- Directs a desk lamp's light and hides the bulb from the eye.
- Datum: the tilt axis, where it crosses the shade's centreline; up is toward the closed end.
- A bracket inside lies against the closed end, 23.7 mm up, and reaches 19.7 mm to each side. An M10 tube passes through there, with a 13 mm cord grip clamping from outside.
- 12 mm spacers come out through the sides on the tilt axis.
- A yoke's legs stand outside, 26 mm each side of the centre. On the yoke, a nut 11.5 mm across points at the axis; its end swings round it at a radius of about 42 mm, from 30 to 120 degrees off the upward direction.
- The bulb is 45 mm across at 66 mm down and ends 89 mm down. It needs 15 mm of air and may be of 40 W.
- Every gram counts, as it hangs at the end of the arm.
- White, safe to grasp by the rim; 30,000 a year.

A light, round, thin-walled bell is a natural job for metal spinning. Aluminium 3003, 0.76 mm thick, stands a 40 W bulb's warmth and weighs about 80 g. It is spun in stages with anneals between them, over a mandrel, then trimmed and beaded.

The neck is 43 mm across: it clears the bracket inside and leaves 4.5 mm to each leg of the yoke. Below it, a bell curve of 95 mm radius opens to a 97 mm mouth. The curve starts low enough to miss the nut by about 4 mm.

The mouth lies 123 mm below the axis, so the bulb ends some 34 mm inside, with about 23 mm of air around it. The rim is curled inward to a 3 mm bead, which stiffens the edge and hides it from fingers.

The 12.4 mm side holes are drilled after spinning, since spinning would distort them. White powder coating finishes it.

CAD program (CadQuery, mm):

```python
"""Shade."""

import math
import cadquery as cq

THREAD_CLEAR = 10.5
NECK_D, MOUTH_D, SHADE_TOP, SHADE_MOUTH = 43, 97, 24.5, -123
TOP_EDGE, BLEND_R, BELL_R, BELL_Z, RIM_D = 3, 14, 95, -84, 3
SHADE_T, RIM_CURL = 0.76, 240  # sheet, and degrees of curl
RIM_AT = (MOUTH_D - RIM_D) / 2, SHADE_MOUTH + RIM_D / 2
SPACER_HOLE = 12.4


def shade_body(inset=0):
    """The solid within the shade's outside, or its inside, down to the rim."""
    neck, mouth, top, bell = NECK_D / 2 - inset, MOUTH_D / 2 - inset, SHADE_TOP - inset, BELL_R - inset
    edge, blend = TOP_EDGE - inset, BLEND_R + inset
    # from the centre of the bell's arc to the centre of the blend's
    dx = bell - mouth + neck + blend
    dz = math.sqrt((bell + blend) ** 2 - dx ** 2)
    share = bell / (bell + blend)
    throat = (mouth - bell + share * dx, BELL_Z + share * dz)
    return (
        cq.Workplane("XZ")
        .moveTo(0, RIM_AT[1])
        .lineTo(0, top)
        .lineTo(neck - edge, top)
        .tangentArcPoint((neck, top - edge), relative=False)
        .lineTo(neck, BELL_Z + dz)
        .tangentArcPoint(throat, relative=False)
        .tangentArcPoint((mouth, BELL_Z), relative=False)
        .lineTo(mouth, RIM_AT[1])
        .close()
        .revolve(360, (0, 0, 0), (0, 1, 0))
    )


def on_rim(radius, angle):
    """A point of the rim's section, from the rim's centre."""
    return radius * math.cos(math.radians(angle)), radius * math.sin(math.radians(angle))


outer, inner = RIM_D / 2, RIM_D / 2 - SHADE_T
rim = (  # rim, rolled inward
    cq.Workplane("XZ", origin=(RIM_AT[0], 0, RIM_AT[1]))
    .moveTo(outer, 0)
    .threePointArc(on_rim(outer, -RIM_CURL / 2), on_rim(outer, -RIM_CURL))
    .lineTo(*on_rim(inner, -RIM_CURL))
    .threePointArc(on_rim(inner, -RIM_CURL / 2), (inner, 0))
    .close()
    .revolve(360, (-RIM_AT[0], 0, 0), (-RIM_AT[0], 1, 0))
)

thread_hole = cq.Workplane("XY").circle(THREAD_CLEAR / 2).extrude(SHADE_TOP + 1)
spacer_holes = cq.Workplane("XZ").circle(SPACER_HOLE / 2).extrude(NECK_D, both=True)

result = (
    shade_body()
    .cut(shade_body(SHADE_T))
    .union(rim)
    .cut(thread_hole)
    .cut(spacer_holes)
)
```
